Inside a vacuum oven's stainless chamber, 305 mm wide and deep, eight shelves slide in at a pitch of 30, and on each side wall one of these parts carries two neighbouring shelves and brings them the wall's heat: 8 an oven, 16,000 a year. A shelf is a flat-bottomed pan 292 wide, 286 deep and 14 high, with a floor of 1.2, and holds a tray 25 high; its sides stand 6.5 from the walls, and it can shift by 2 either way. It carries 98 N, half on each side, at up to 250 °C, in vacuum and in water and alcohol vapour.

Heat crosses a vacuum best through metal that touches at both ends. So this is a channel whose web lies on the heated wall and whose two flanges each carry a shelf's flat floor. One channel sets the pitch of two shelves, 30 between the flanges' upper faces, and halves the number of pieces to be welded in.

The flanges reach 16 from the wall. A centred shelf overlaps them by 9.5, and one pushed fully aside still by 7.5. At 1 thick and 282 long, with 49 N at its very tip, a flange bears 49 × 15 / 47 mm³ = 16 MPa. Between flanges 29 remain; less the shelf's floor that is 27.8, enough for a tray of 25.

304 stainless stands heat and vapour and welds to a stainless wall. At 16,000 a year a progressive die pays: it folds the channel and cuts it off. The piece is passivated with the vessel.

The model, in FreeCAD:

```python
"""Runner. Channel whose web lies on a heated side wall; each of its two flanges carries a shelf."""

import FreeCAD as App
import Part
from FreeCAD import Vector

SHELF_PITCH = 30
RUNNER_W, RUNNER_L, RUNNER_T = 16, 282, 1


def block(inset, r):
    """Block set in from the web and flange faces, with its two long edges at the web rounded."""
    box = Part.makeBox(RUNNER_W, -low - 2 * inset, RUNNER_L, Vector(inset, low + inset, -RUNNER_L / 2))
    edges = [e for e in box.Edges
             if abs(e.CenterOfMass.x - inset) < 1e-6 and abs(e.CenterOfMass.z) < 1e-6]
    return box.makeFillet(r, edges)


low = -SHELF_PITCH - RUNNER_T
runner = block(0, 2 * RUNNER_T).cut(block(RUNNER_T, RUNNER_T))

result = runner
Part.show(result)
```
